Fingers must be kept, to ISO 13857, from a coupling and a 113 mm fan that turn at 1,725 rpm in the open frame between a pump and its motor, while the fan still gets its air. The frame has 40 mm wide arms at the top and both sides, with their outsides 74 mm from the shaft's axis and an M5 thread in each side arm 48 mm behind the drive plate's front face; its motor ring begins at 95.5 mm, and four motor bolt heads, 14.3 mm across, stand midway between the arm directions at 74.6 mm from the axis and reach forward to 87.5 mm. The drive plate is 131 mm across and centred 7 mm under the axis; the fins on top of the pump, in front of it, leave lengthwise gaps 10 to 11 mm wide, and the fan's blades begin 33 mm behind the plate's front face. Below the arms are two stands 88 mm wide on a foot whose top is 78 mm under the axis, but 81 to 83 mm across its middle 110 mm in front of the side arms' threads; the guard goes on by hand after the motor, in dry rooms, and 3,000 are needed a year.

Because the motor is already in place, the guard has to open and close round the frame. I make it a single band of 0.6 mm galvanised steel, turret punched, bent at the lips and the front tabs, and rolled to a 74 mm inside radius. The lips are 89 mm apart and must spread to 148 to pass the arms. Thin sheet lets hands do that.

The band wraps 140° each way from the top. Its straight lips then run down beside the stands, 0.5 mm clear, and end 1 mm above the foot at its highest. Over the lower front of the foot the gap is 4 to 5.4 mm, which calls for 10 mm of distance; the blades are over 30 mm away.

Slots 5 mm wide call for 10 mm of distance, and the blades run 74 − 56.5 = 17.5 mm behind them. Six rows of nine slots lie clear of the arms, where air can pass. Notches clear the motor's bolt heads; the lower two run out through the lips. Punched edges are rounded 0.2 mm, since the band is spread by hand.

A plain front edge would miss ISO 13857. Above the side arms it would leave a gap of 11 to 15 mm between the drive plate's rim and the band, and a finger can reach it along the pump's fins. Fin gaps of up to 11 mm call for 100 mm of distance, and the blades are only 33 − 4 = 29 mm behind the edge. So six tabs from the top arm to each side arm are folded inward and reach 10 mm in from the band. They leave at most 15.1 − 10 = 5.1 mm to the rim, and the spaces between them and beside the arms stay under 6 mm, which calls for 10 mm of distance. Below the side arms the plain edge leaves 7 mm at most, which calls for 20 mm.

Air still passes between the tabs. Their slits run 3 mm into the band, which relieves the folds and lets the edge bend when the band is spread. The tabs are folded while the sheet is flat, and a groove in the inner roll takes them when the band is rolled.

CAD program (CadQuery, mm):

```python
"""Coupling guard."""

from math import cos, radians, sin, tan
import cadquery as cq

AXIS_H = 88.9  # shaft height of a NEMA 56 motor
RING_D = 166
ARM_OUT = 74
PARTING = 48
FOOT_T = 11
STAND_W = 88
BAND_T = 0.6
BAND_FROM = 4
BAND_TO = 94
BAND_WRAP = 140
BAND_BEND = 1
BAND_HOLE = 6
BAND_LIP = (STAND_W / 2 + 0.5, FOOT_T + 1 - AXIS_H)  # its ends run down beside the stands to the foot
BAND_ROWS, BAND_SLOTS, BAND_SLOT, BAND_PITCH, BAND_FIELD = (30, 60, 120), 9, (28, 5), 8, 46  # the blades run 17.5 behind them; ISO 13857 asks 10
BAND_NOTCH_W, BAND_NOTCH_Z = 18, 86  # for the heads of the motor's bolts
BAND_EDGE = 0.2  # it is spread by hand, so every punched edge is rounded
TAB_R, TAB_RELIEF = 64, 3  # tabs on the front edge leave 5.1 at most to the drive plate's rim; a plain edge would leave 15
TAB_GAPS = ((-20, 20), (25, 29), (34, 38), (43, 47), (52, 56), (61, 65), (70, 100))  # the arms stand in the first and the last
BAND_END = (ARM_OUT * sin(radians(BAND_WRAP)), ARM_OUT * cos(radians(BAND_WRAP)))
BAND_KNEE = (BAND_LIP[0], BAND_END[1] + (BAND_END[0] - BAND_LIP[0]) * tan(radians(BAND_WRAP)))


def around(radius, angle, centre=(0, 0)):
    """The point at an angle clockwise from +y."""
    return (centre[0] + radius * sin(radians(angle)), centre[1] + radius * cos(radians(angle)))


def facing(angle, z):
    """A workplane on the shaft's axis that looks outward, with its y up."""
    a = radians(angle)
    return cq.Workplane(cq.Plane((0, 0, z), xDir=(-cos(a), sin(a), 0), normal=(sin(a), cos(a), 0)))


# the bend between the band and its lip: both faces share one centre
bend_out = BAND_BEND + BAND_T
bend = (BAND_LIP[0] + bend_out, BAND_KNEE[1] - bend_out * tan(radians((BAND_WRAP - 90) / 2)))
bend_from, bend_mid, bend_to = BAND_WRAP - 180, BAND_WRAP / 2 - 135, -90

# one half of the guard, from the crown to the foot
half = (
    cq.Workplane("XY", origin=(0, 0, BAND_FROM))
    .moveTo(0, ARM_OUT)
    .threePointArc(around(ARM_OUT, BAND_WRAP / 2), BAND_END)
    .lineTo(*around(bend_out, bend_from, bend))
    .threePointArc(around(bend_out, bend_mid, bend), around(bend_out, bend_to, bend))
    .lineTo(*BAND_LIP)
    .lineTo(BAND_LIP[0] + BAND_T, BAND_LIP[1])
    .lineTo(*around(BAND_BEND, bend_to, bend))
    .threePointArc(around(BAND_BEND, bend_mid, bend), around(BAND_BEND, bend_from, bend))
    .lineTo(*around(ARM_OUT + BAND_T, BAND_WRAP))
    .threePointArc(around(ARM_OUT + BAND_T, BAND_WRAP / 2), (0, ARM_OUT + BAND_T))
    .close()
    .extrude(BAND_TO - BAND_FROM)
)

# a flange on the front edge, rooted in the band's thickness; the gaps part it into tabs
tab_root = ARM_OUT + BAND_T / 2
half = half.union(
    cq.Workplane("XY", origin=(0, 0, BAND_FROM))
    .moveTo(*around(TAB_R, 15))
    .threePointArc(around(TAB_R, 45), around(TAB_R, 75))
    .lineTo(*around(tab_root, 75))
    .threePointArc(around(tab_root, 45), around(tab_root, 15))
    .close()
    .extrude(BAND_T)
)

for start, end in TAB_GAPS:
    half = half.cut(
        cq.Workplane("XY", origin=(0, 0, BAND_FROM))
        .polyline([(0, 0), around(RING_D, start), around(RING_D, end)])
        .close()
        .extrude(TAB_RELIEF, both=True)
    )

# the tabs' folds, first inside and then outside
for radius, z, fold in ((ARM_OUT, BAND_FROM + BAND_T, BAND_BEND), (ARM_OUT + BAND_T, BAND_FROM, bend_out)):
    half = (
        half.edges("%CIRCLE")
        .filter(lambda edge: edge.Center().y > 0 and abs(edge.Center().z - z) < 0.01)
        .filter(lambda edge: abs(edge.radius() - radius) < 0.01)
        .fillet(fold)
    )

for angle in BAND_ROWS:
    half = half.cut(
        facing(angle, BAND_FIELD).rarray(1, BAND_PITCH, 1, BAND_SLOTS).slot2D(*BAND_SLOT).extrude(RING_D)
    )

half = half.cut(facing(90, PARTING).circle(BAND_HOLE / 2).extrude(RING_D))

for angle, width in ((45, BAND_NOTCH_W), (135, ARM_OUT)):  # the lower notch runs out through the lip
    half = half.cut(
        facing(angle, BAND_NOTCH_Z)
        .moveTo((BAND_NOTCH_W - width) / 2, BAND_NOTCH_W / 2)
        .rect(width, BAND_NOTCH_W)
        .extrude(RING_D)
    )

# the punched faces are as narrow as the sheet is thick; the one at the crown is where the halves join
half = (
    half.faces("not <X")
    .filter(lambda face: face.Area() < BAND_T * face.outerWire().Length() / 2)
    .edges()
    .filter(lambda edge: edge.Length() > BAND_T + BAND_EDGE)
    .fillet(BAND_EDGE)
)

result = half.union(half.mirror("YZ"), clean=False)
```
